- Saline spilt on a medical cart's worktop must not drip onto the mains units below. The 600 x 400 mm steel worktop is full of M6 threads that go right through; this part closes them from underneath.
- It lies between the worktop and the frame, which supports the worktop along its edges.
- Datum: centre of the worktop. Openings are needed for two 36 mm cable grommets at (−215, −35) and (−25, 120).
- M6 screws pass at (±125, ±175), (−231, −128) and (−205, −128), and an M4 earth screw at (190, 115).
- The screws of a robot arm on the worktop end 0.65 mm above its underside.
- Hands touch the edge. 20 a year.

Closing each thread separately would mean dozens of plugs that can fall out. A single sheet over the whole underside closes them all, including those under the arm, whose screws stop short of it.

The sheet alone does not seal its own openings. The four screws at (±125, ±175) end in the frame's tubes, but the other three screws and both grommets lie over the electrics, and saline that creeps past them can drip onto the mains units. So the adhesive runs unbroken round every thread and opening, and neutral-cure silicone goes on from above: round the M6 holes at (−231, −128) and (−205, −128) before the monitor arm is screwed down on them, into the mouth of the earth screw's thread, and, once the cables are in, round the grommets, along their slits and round each cable. Whoever takes off the monitor arm or changes a cable seals that place again.

It has the worktop's full outline, 600 x 400 mm with 3 mm corners, so that the worktop rests evenly on the frame through it. Stainless steel withstands saline and disinfectant. At 0.91 mm it weighs about 1.7 kg; it is fully backed by the worktop and carries no bending.

The blank is laser-cut with only nine openings: two of 36 mm for the grommets, six of 6.6 mm for M6 screws and one of 4.5 mm for the earth screw. Both edges of the outline get a 0.2 mm chamfer, because hands reach them. It stays flat, with no bends, for bonding.

The part in CadQuery (millimetres):

```python
"""Drip sheet."""

import cadquery as cq

CLEAR = {2.5: 2.9, 3: 3.4, 4: 4.5, 5: 5.5, 6: 6.6, 8: 9}
THIN_EDGE_BREAK = 0.2  # on the cut edges that a hand meets
CART_W, CART_D = 600, 400
BOX = 50
DRIP_T = 0.91  # a sheet bonded under the top plate shuts its tapped holes above the electrics
POST_Y = (CART_D - BOX) / 2
DECK_SCREW_X = 125
DECK_HOLES = [(x, y) for x in (-DECK_SCREW_X, DECK_SCREW_X) for y in (-POST_Y, POST_Y)]
GROMMET_D = 36
GROMMETS = [(-215, -35), (-25, 120)]
TOP_EARTH = (190, 115)
MOUNT_AT = (-219, -120)
MOUNT_HOLES = [(-12, -8), (14, -8)]

MOUNT_SCREWS = [(MOUNT_AT[0] + x, MOUNT_AT[1] + y) for x, y in MOUNT_HOLES]

sheet = (
    cq.Workplane("XY")
    .box(CART_W, CART_D, DRIP_T, centered=(True, True, False))
    .edges("|Z")
    .fillet(3)
    .faces("|Z")
    .edges()
    .chamfer(THIN_EDGE_BREAK)
)

# The adhesive runs unbroken round each opening; silicone from above seals those over the electrics
for points, d in ((GROMMETS, GROMMET_D), (DECK_HOLES + MOUNT_SCREWS, CLEAR[6]), ([TOP_EARTH], CLEAR[4])):
    sheet = sheet.faces(">Z").workplane(origin=(0, 0, DRIP_T)).pushPoints(points).hole(d)

result = sheet
```
